On top of a small robot car, a servo turns an ultrasonic sensor 90° to each side; this part holds the sensor on the servo's round horn, 2,000 times a year. The horn is 21 mm across, with holes for two small tapping screws 7.8 mm either side of the pan axis and a centre screw with a 5.6 mm head, which must go in last. The sensor board is 47.5 x 21 mm, with M3 holes at 42 x 15.8 mm and a switch at the middle of its back that has to stay within reach. It stands on 6 mm nylon spacers, which keep the soldered pins on its back off the metal. Its centre must be at least 30 mm above the horn to look over the front tyres, and nothing may rise more than 61 mm above the horn. Four 1.2 mm wires run from the board's front back to the car without chafing, and a hand may push the top with 10 N.

One piece with a single 90° bend does the job: a foot on the horn and an upright T for the board. I cut it by laser from 1.52 mm 5052-H32, fold the foot back and anodise it.

The bar is 55 x 24.6 mm, a little larger than the board, and centred 34.5 mm above the horn. The whole stands 46.8 mm high. A 14 mm window behind the board gives access to the switch.

The stem is 26 mm wide. A 12 mm hole in it, 15 mm up, takes a rubber grommet for the wires.

In the foot, a 7 mm hole lets the centre screw's head through to the horn, so the bracket can be screwed to the horn first and the head set straight afterwards. Two 2.4 mm holes take the tapping screws. Across these three holes 14.2 mm of width is left, the weakest section: a 10 N push at the top gives 10 x 46.8 = 468 N mm there, or 86 MPa, well below yield.

The model, in build123d:

```python
"""Head bracket. The foot's underside on z = 0, round the pan axis; it faces -y."""

from build123d import *

SHEET = 1.52  # thickness
BEND_R = SHEET  # inside radius of every bend
M3_CLEAR = 3.2
SIDES = (1, -1)
SPARE_D = 3
HORN_SCREW_X = 7.8
BRACKET_W, BRACKET_H, BAR_H, STEM_W = 55, 46.8, 24.6, 26
BRACKET_FRONT, FOOT_BACK = 15.5, 11  # from the pan axis
FOOT_HOLE, FOOT_SCREW_HOLE = 7, 2.4
GROMMET_Z = 15
GROMMET_HOLE = 12
RANGER_Z = BRACKET_H - BAR_H / 2
BAR_WINDOW_D, BAR_SPARES = 14, [(8, 8.4), (-8, -8.4)]
RANGER_HOLES = [(s * 21, t * 7.9) for s in SIDES for t in SIDES]


def bent_section(outer):
    """One sheet thickness to the left of a line of outer corners, with the bend radii."""
    with BuildSketch() as section:
        with BuildLine():
            FilletPolyline(*outer, radius=BEND_R + SHEET)
            offset(amount=SHEET, side=Side.LEFT)
        make_face()
    return section.sketch


def bracket_face():
    """The upright T above its bend; y is the height over the foot's underside."""
    zone = BEND_R + SHEET
    with BuildSketch() as face:
        with Locations((0, (zone + RANGER_Z) / 2)):
            Rectangle(STEM_W, RANGER_Z - zone)
        with Locations((0, RANGER_Z)):
            RectangleRounded(BRACKET_W, BAR_H, 0.5)
            Circle(BAR_WINDOW_D / 2, mode=Mode.SUBTRACT)  # reaches the ranger's mode switch
            with Locations(*RANGER_HOLES):
                Circle(M3_CLEAR / 2, mode=Mode.SUBTRACT)
            with Locations(*BAR_SPARES):
                Circle(SPARE_D / 2, mode=Mode.SUBTRACT)
        with Locations((0, GROMMET_Z)):
            Circle(GROMMET_HOLE / 2, mode=Mode.SUBTRACT)
    return face.sketch


def foot_holes():
    with BuildSketch() as holes:
        Circle(FOOT_HOLE / 2)
        with GridLocations(2 * HORN_SCREW_X, 0, 2, 1):
            Circle(FOOT_SCREW_HOLE / 2)
    return holes.sketch


zone = BEND_R + SHEET
with BuildPart() as bracket:
    with BuildSketch(Plane.YZ):
        add(bent_section([(-BRACKET_FRONT, zone + 1), (-BRACKET_FRONT, 0), (FOOT_BACK, 0)]))
    extrude(amount=STEM_W / 2, both=True)
    with BuildSketch(Plane.XZ.offset(BRACKET_FRONT)):
        add(bracket_face())
    extrude(amount=-SHEET)
    extrude(foot_holes(), amount=SHEET, dir=(0, 0, 1), mode=Mode.SUBTRACT)

result = bracket.part
```
